This plate closes the cord end of a server power supply, 200,000 a year, and holds its 40 mm fan, mains inlet, lamp and one end of the pull handle. Measured from the case's lower left front corner (x right, y back, z up, mm), the fan's axis is at x 24.4, z 21.05, with 4 mm screws on a 32 square and a 38 bore; the snap-in inlet sits at x 66.9, z 19.25, wants a 20 x 27.5 opening in 1 mm sheet, and its 4.6 thick flange must stay behind the case's front; the lamp needs a 6.4 hole at x 48.2, z 30.3, and the handle's M3 screw pulls 56 N at x 49.4, z 13. M3 screws come down through a cover (underside z 37.7) at x, y 48.7, 4.9 and 81.3, 11.2, and up through a floor (top z 0.8) at 48.7, 4.9 and 77.4, 11.2, while a 17 high latch strip at mid-height must be stopped at x 80.7, y 6.3.

The inlet's snaps want 1 mm sheet, and that also suits the handle's pull, so the whole plate is 1.0 mm galvanised DX51D from a progressive die.

One Z-bend puts the inlet's panel 6.3 mm behind the case's front, which leaves the flange's front 1.7 mm back. The panel then lies at the depth where the latch must stop, so the edge of a window in it is the stop. That leaves 3.8 mm of steel beside the inlet's opening.

The upper fan screws lie at z 37.05, just above the plate's top edge at 36.9, so two ears rise to 41 to take them. Between the ears the air opening runs out at the top. Below it a bar 3.25 mm high ties the plate together.

Four bent tabs meet the cover and the floor. Each tab, and the handle's hole, has a drawn collar 1 mm high: 2 mm of M3 thread, four turns, with no nuts to fit.

CAD program (CadQuery, mm):

```python
"""Front plate."""

from math import radians, tan
import cadquery as cq

W = 86.4
H = 38.5
T, R = 0.8, 0.8  # sheet, inner bend radius
PLATE_T = 1  # the front plate is thicker, for it carries the handle
RELIEF_PAST = 0.5
MID = H / 2
ROOF = H - T
STEP_X, STEP_Y = 54.3, 6.3  # the inlet's panel stands back from the fan plate
M3 = 3
COLLAR_H = 1
TAB_W, TAB_PAST = 7.6, 3.6  # screw tabs: width, reach past the screw
TAB_X = 81.3
LAMP_SCREW, INLET_SCREW = (48.7, 4.9), (TAB_X, 11.2)
LAMP_TAB_W = 5.6
FLOOR_SCREWS = [LAMP_SCREW, (77.4, INLET_SCREW[1])]
FAN = 40
FAN_PITCH = 32
FAN_X, FAN_Z = 24.4, T + 0.25 + FAN / 2
FAN_ROOM = FAN + 1
FAN_HOLES = [(FAN_X + i * FAN_PITCH / 2, FAN_Z + k * FAN_PITCH / 2) for k in (1, -1) for i in (-1, 1)]
FAN_OPENING = [(18.8, 11.4), (14.2, 11.4), (11.8, 13.8), (11.8, 17.8)]  # one corner of it, from the fan's axis
EAR_X = 10.8
FAN_SCREW = (4, 12, 6.5)
FOOT_SCREW = (49.4, 13)
INLET_X = 66.9
INLET_CUT = (20, 27.5)
LAMP_AT = (48.2, 30.3)
LAMP_HOLE = 6.4
LEAF_T = 1
LEAF_H = 17
LEAF_ROOT = 54
REST_H = 0.5
LEAF_X = W - T - REST_H - LEAF_T / 2
LATCH_SWING = 4.1
STOP_X = LEAF_X - LEAF_T / 2 - (LEAF_ROOT - STEP_Y) * tan(radians(LATCH_SWING))


def across(y):
    """The x, z plane at y; it faces the front."""
    return cq.Workplane("XZ", origin=(0, y, 0))


def block(x, y, z):
    return cq.Workplane().box(x[1] - x[0], y[1] - y[0], z[1] - z[0], centered=False).translate((x[0], y[0], z[0]))


def collar(at, inward, t=T):
    """A drawn collar behind a hole that is tapped M3."""
    plane = cq.Plane(origin=at, normal=inward)
    return cq.Workplane(plane).workplane(offset=t).circle((M3 + t) / 2).circle(M3 / 2).extrude(COLLAR_H)


def hole(at, inward, d, t=T):
    return cq.Workplane(cq.Plane(origin=at, normal=inward)).circle(d / 2).extrude(t)


PLATE_COLLARS = ([((x, y, ROOF), (0, 0, -1)) for x, y in (LAMP_SCREW, INLET_SCREW)] + [((x, y, T), (0, 0, 1)) for x, y in FLOOR_SCREWS]
                 + [((FOOT_SCREW[0], 0, FOOT_SCREW[1]), (0, 1, 0))])

t, top, right, left = PLATE_T, ROOF - R, W - T - 0.2, T + 0.4
plate = (
    cq.Workplane("XY")
    .moveTo(left, 0)
    .lineTo(STEP_X - t - R, 0)
    .tangentArcPoint((STEP_X, t + R), relative=False)
    .lineTo(STEP_X, STEP_Y - R)
    .tangentArcPoint((STEP_X + R, STEP_Y), relative=False)
    .lineTo(right, STEP_Y)
    .lineTo(right, STEP_Y + t)
    .lineTo(STEP_X + R, STEP_Y + t)
    .tangentArcPoint((STEP_X - t, STEP_Y - R), relative=False)
    .lineTo(STEP_X - t, t + R)
    .tangentArcPoint((STEP_X - t - R, t), relative=False)
    .lineTo(left, t)
    .close()
    .extrude(top)
)

# ears for the upper fan screws
ears = (
    across(t)
    .pushPoints([(FAN_X + i * (FAN_ROOM / 2 + EAR_X) / 2, FAN_Z + FAN / 2 - 3) for i in (-1, 1)])
    .rect(FAN_ROOM / 2 - EAR_X, 6)
    .extrude(t)
    .edges("|Y")
    .fillet(0.8)
)
plate = plate.union(ears)

# air opening, open at the top
ear = [*FAN_OPENING[:3], (FAN_OPENING[2][0], 16.8), (EAR_X, 17.8), (EAR_X, FAN)]
side = [(x, -z) for x, z in reversed(FAN_OPENING)] + ear
outline = side + [(-x, z) for x, z in reversed(side)]
opening = (
    across(t)
    .polyline([(FAN_X + x, FAN_Z + z) for x, z in outline])
    .close()
    .extrude(t)
    .edges("|Y")
    .fillet(1.2)
)
fan_holes = across(t).pushPoints(FAN_HOLES).circle((FAN_SCREW[0] + 0.3) / 2).extrude(t)
lamp_hole = across(t).pushPoints([LAMP_AT]).circle(LAMP_HOLE / 2).extrude(t)
plate = plate.cut(opening).cut(fan_holes).cut(lamp_hole)

inlet = across(STEP_Y + t).center(INLET_X, MID).rect(*INLET_CUT).extrude(t).edges("|Y").fillet(1)
# the latch's window; its edge stops the stroke
window = (
    across(STEP_Y + t)
    .center(STOP_X + 5, 0)
    .rect(10, 2 * (MID + LEAF_H / 2 + 0.5))
    .extrude(t)
    .edges("|Y")
    .fillet(0.5)
)
plate = plate.cut(inlet).cut(window)

for (x, y, z), (_, _, way) in PLATE_COLLARS[:4]:  # screw tabs above, feet below
    face, width = (0, LAMP_TAB_W) if x < STEP_X else (STEP_Y, TAB_W)
    x0, x1 = (x - width / 2, x + width / 2) if x < STEP_X else (x - width / 2, right if way < 0 else STOP_X)
    root, bend = z + way * (R + t + RELIEF_PAST), z + way * (R + t)
    tab = (
        cq.Workplane("YZ", origin=(x0, 0, 0))
        .moveTo(face, root)
        .lineTo(face, bend)
        .tangentArcPoint((face + t + R, z), relative=False)
        .lineTo(y + TAB_PAST, z)
        .lineTo(y + TAB_PAST, z + way * t)
        .lineTo(face + t + R, z + way * t)
        .tangentArcPoint((face + t, bend), relative=False)
        .lineTo(face + t, root)
        .close()
        .extrude(x1 - x0)
    )
    plate = plate.cut(block((x0 - t, x1 + t), (face, face + t), sorted((root, z - way * T)))).union(tab)

for c in PLATE_COLLARS:
    plate = plate.cut(hole(*c, M3, t)).union(collar(*c, t))

result = plate
```
